Someone swapping a server power module presses this pad sideways with a thumb to bend a steel latch leaf inward.
- The leaf's flat end is 13 mm wide, 0.8 mm thick and 13 mm long, with a 4 mm hole centred 5 mm from its tip. The pad stays on it for good.
- Thumb force is up to 20 N, on the outboard face.
- The module's side outline lies 6 mm outboard of the leaf's middle; stay inside it.
- A fitted mains plug has its side 5.7 mm inboard of the leaf's middle. The pad must touch it before moving 4.4 mm, so that the latch cannot release.
- The pad may reach 5 mm past the leaf's tip.
- Indoor use at up to 60 °C beside mains parts; flame class V0.
- Make 100,000 a year.

Moulding the pad straight over the leaf needs no clip or glue. PC-ABS of class V0 flows through the 4 mm hole and locks both faces together.

The pad is 13.5 × 17 mm and 3.6 mm thick. That leaves an even 1.4 mm of plastic on each face of the leaf, 2 mm beside its edges and 2.5 mm past its tip, so no steel edge meets the thumb.

Half the thickness, 1.8 mm, leaves 3.9 mm to a fitted plug. The pad therefore meets the plug before the 4.4 mm that would free the latch. The margin is small and needs trying with slim plugs.

The sides taper 3 degrees both ways from the leaf's middle, where the mould parts. Face edges are rounded by 0.8 mm. Three ribs, 0.4 mm proud on the outboard face, give the thumb grip and lie open to the mould's pull.

CAD program (OpenSCAD, mm):

```openscad
/*
Thumb pad.

The origin lies 5.8 mm outboard of the middle of the leaf's flat end and 71 mm short of its tip,
halfway across its width. +X points inboard, +Y toward the tip.
*/

$fn = 96;

T = 0.8;
LATCH_Y = 139;
LATCH_W = 13;
JOG = 5.4;
LATCH_TIP = 210;
PAD_L = 13.5;
PAD_H = 17;
PAD_T = 3.6;
PAD_END = 212.5;

CORNER_R = 2.5;
EDGE_R = 0.8;
TAPER = 3;

tip = LATCH_TIP - LATCH_Y;
pad_x = JOG + T / 2;
pad_y = PAD_END - LATCH_Y - PAD_L / 2;

// one corner post of the pad, widest at mid-thickness, with rounded rims
module pad_corner() {
    steps = 24;
    arc_z = PAD_T / 2 - EDGE_R;
    arc_r = CORNER_R - arc_z * tan(TAPER) - EDGE_R / cos(TAPER);
    rim = [
        for (i = [0:steps])
            let (a = TAPER + (90 - TAPER) * i / steps)
                [arc_r + EDGE_R * cos(a), arc_z + EDGE_R * sin(a)]
    ];

    rotate_extrude()
        polygon(concat(
            [[CORNER_R, 0]],
            rim,
            [[0, PAD_T / 2], [0, -PAD_T / 2]],
            [for (i = [steps:-1:0]) [rim[i][0], -rim[i][1]]]
        ));
}

module pad() {
    translate([pad_x, pad_y, 0])
        rotate([90, 0, 90])
            hull()
                for (x = [-1, 1], y = [-1, 1])
                    translate([x * (PAD_L / 2 - CORNER_R), y * (PAD_H / 2 - CORNER_R), 0])
                        pad_corner();
}

// ribs for the thumb
module ribs() {
    for (y = [-3, 0, 3])
        translate([pad_x - PAD_T / 2 + 0.3, pad_y + y, 0])
            cylinder(h = PAD_H - 6, r = 0.7, center = true);
}

// slot for the latch tip, around the post that keys the thumb pad
module slot() {
    translate([JOG, 0, 0])
        rotate([90, 0, 90])
            linear_extrude(height = T)
                difference() {
                    translate([tip - PAD_L / 2, 0])
                        square([PAD_L, LATCH_W], center = true);
                    translate([tip - 5, 0])
                        circle(r = 2);
                }
}

difference() {
    union() {
        pad();
        ribs();
    }
    slot();
}
```
